A drone's camera is held from both sides, and this part sits between the camera and the upright plate on each side. It must calm vibration and hold the tilt angle by friction alone.

- Plate: 2 mm thick. Its opening lies 2.25 mm outside a triangle with corners at (±1.7, 0) and (0, -5.4) mm, narrow end down.
- Camera side: flat, 1 mm from the plate's inner face.
- Camera screws: two M2, 4 mm apart, passing through this part into the camera.
- Tilt: 20 degrees each way from the opening's own axis, set by hand.
- It must go in without tools or glue and stay in when the camera is out.
- It works outdoors, in sun and cold.
- 4,000 a year, two for each drone.

Silicone answers most of the list: it damps, grips the camera's side, stays soft in the cold and can be pushed through a stiff opening.

The piece is a button. A 1 mm flange fills the gap to the camera and overlaps the plate by 1.25 mm all round. The neck is 0.1 mm larger than the opening on every side, so it sits tight. A 0.6 mm lip behind the plate stands 0.5 mm over the opening's edge and keeps the button in. Its outer edge is chamfered to help it through.

The camera turns on its lower screw, in a 2 mm hole near the narrow end. The upper screw runs in an arc of 4 mm radius, 22 degrees each way, which leaves 2 degrees to spare at both ends.

A two-part mould that parts at the flange is enough, since the soft lip strips out of the cavity.

The model, in build123d:

```python
"""Camera insert. A silicone button: the flange bears on the camera's side, the lip snaps through the plate."""

from build123d import *

CAMERA_T = 2
LEAD_IN = 0.3
INSERT_SPREAD, INSERT_DROP = 1.7, 5.4
INSERT_LIP_R, INSERT_LIP_T = 2.75, 0.6
INSERT_FLANGE_R, INSERT_FLANGE_T = 3.5, 1
INSERT_SEAT_R, INSERT_GRIP = 2.25, 0.1
INSERT_HOLE_D, INSERT_HOLE_DROP = 2, 5
CAMERA_SCREW_PITCH = 4  # between the two M2 holes in the camera's side
INSERT_SWING = 22  # each way from the opening's own axis: 20 degrees of tilt, with 2 to spare


def teardrop(radius):
    """The insert's outline, with the middle of its wide end at the origin."""
    with BuildSketch() as sketch:
        Polygon((INSERT_SPREAD, 0), (-INSERT_SPREAD, 0), (0, -INSERT_DROP), align=None)
        offset(amount=radius)
    return sketch.sketch


with BuildPart() as insert:
    extrude(teardrop(INSERT_FLANGE_R), amount=-INSERT_FLANGE_T)
    extrude(teardrop(INSERT_SEAT_R + INSERT_GRIP), amount=CAMERA_T)
    extrude(Pos(0, 0, CAMERA_T) * teardrop(INSERT_LIP_R), amount=INSERT_LIP_T)
    chamfer(insert.faces().sort_by(Axis.Z)[-1].edges(), LEAD_IN)
    with BuildSketch():  # the camera turns on its lower M2 screw; the upper one runs in the arc
        with BuildLine(mode=Mode.PRIVATE) as swing:
            CenterArc((0, -INSERT_HOLE_DROP), CAMERA_SCREW_PITCH, 90 - INSERT_SWING, 2 * INSERT_SWING)
        SlotArc(swing.edge(), INSERT_HOLE_D)
        with Locations((0, -INSERT_HOLE_DROP)):
            Circle(INSERT_HOLE_D / 2)
    extrude(amount=2 * CAMERA_T, both=True, mode=Mode.SUBTRACT)

result = insert.part
```
